A disinfection robot carries 10 kg of hydrogen peroxide solution (1.02 kg/L). Design its tank; 100 are needed a year. Datum: the middle of the tank's underside, x right, y forward, z up, in mm.

1. It stands on two padded rails, 16 wide, at y = ±65.
2. Stops before and behind leave 183 between them, at x = ±80.
3. Two straps cross it at y = ±65. They are 272 wide inside, with R15 shoulders, and their undersides are at z = 232.8. Each has a 4 mm soft pad that wants to be squeezed by about a third.
4. Six connections with 14.9 mm spigots: rear face, x = 0, z = 28 and 202; right face, y = 20, z = 40 and 195; top (95, 0); underside (100, 0).
5. A filler neck with a 37.9 mm spigot: top, (0, −22).
6. The spigots are polyethylene, 4 long, and should end flush inside.

Ten kilograms of solution take 9.8 L, and the stops and straps leave a block of 183 × 272 × 232 mm. The tank fills it at 180 × 270 × 230 mm. With 4 mm walls it holds just under 10 L, so it carries the load only when full to the brim.

HDPE stands up to peroxide and welds to the polyethylene connections. The tank is rotationally moulded. The mould is simple and has no core, which suits 100 a year; a blow mould would cost far more. A box welded from sheet would have seams along every edge that could leak.

All edges have R15, which helps the powder to coat them evenly and fits the straps' shoulders. The height leaves 2.8 mm for the pads. The 4 mm wall matches the spigots' length. The holes, six of 15 mm and one of 38 mm, are cut afterwards, so the mould needs no inserts.

The part in CadQuery (millimetres):

```python
"""Tank. Stands behind a slot in the robot's rear wall, which shows its level"""

import cadquery as cq

FILLER_Y = -152
TANK_Y = -130  # the tank's middle; this and FILLER_Y are measured from the robot's middle, all else from the tank's
TANK_W, TANK_L, TANK_H, TANK_R, TANK_WALL = 270, 180, 230, 15, 4
BOSS_SPIGOT = 15
SIGHT_Z = (28, TANK_H - 28)  # up the tank
LEVEL_Y, LEVEL_Z = 20, (40, TANK_H - 35)
DIP_AT, SUMP_AT = (95, 0), (100, 0)
NECK_SPIGOT = 38

TANK_PORTS = [  # on the tank's outside: sight tube, level switches, dip tube, drain
    (cq.Workplane("XZ", origin=(0, -TANK_L / 2, 0)), [(0, z) for z in SIGHT_Z]),
    (cq.Workplane("YZ", origin=(TANK_W / 2, 0, 0)), [(LEVEL_Y, z) for z in LEVEL_Z]),
    (cq.Workplane("XY", origin=(0, 0, TANK_H)), [DIP_AT]),
    (cq.Workplane("XY"), [SUMP_AT]),
]


def tank_skin(inset=0):
    return (
        cq.Workplane("XY", origin=(0, 0, inset))
        .box(TANK_W - 2 * inset, TANK_L - 2 * inset, TANK_H - 2 * inset, centered=(True, True, False))
        .edges()
        .fillet(TANK_R - inset)
    )


tank = tank_skin().cut(tank_skin(TANK_WALL))
for plane, points in TANK_PORTS:
    tank = tank.cut(plane.pushPoints(points).circle(BOSS_SPIGOT / 2).extrude(2 * TANK_WALL, both=True))
tank = tank.cut(
    cq.Workplane("XY", origin=(0, FILLER_Y - TANK_Y, TANK_H))
    .circle(NECK_SPIGOT / 2)
    .extrude(2 * TANK_WALL, both=True)
)

result = tank
```
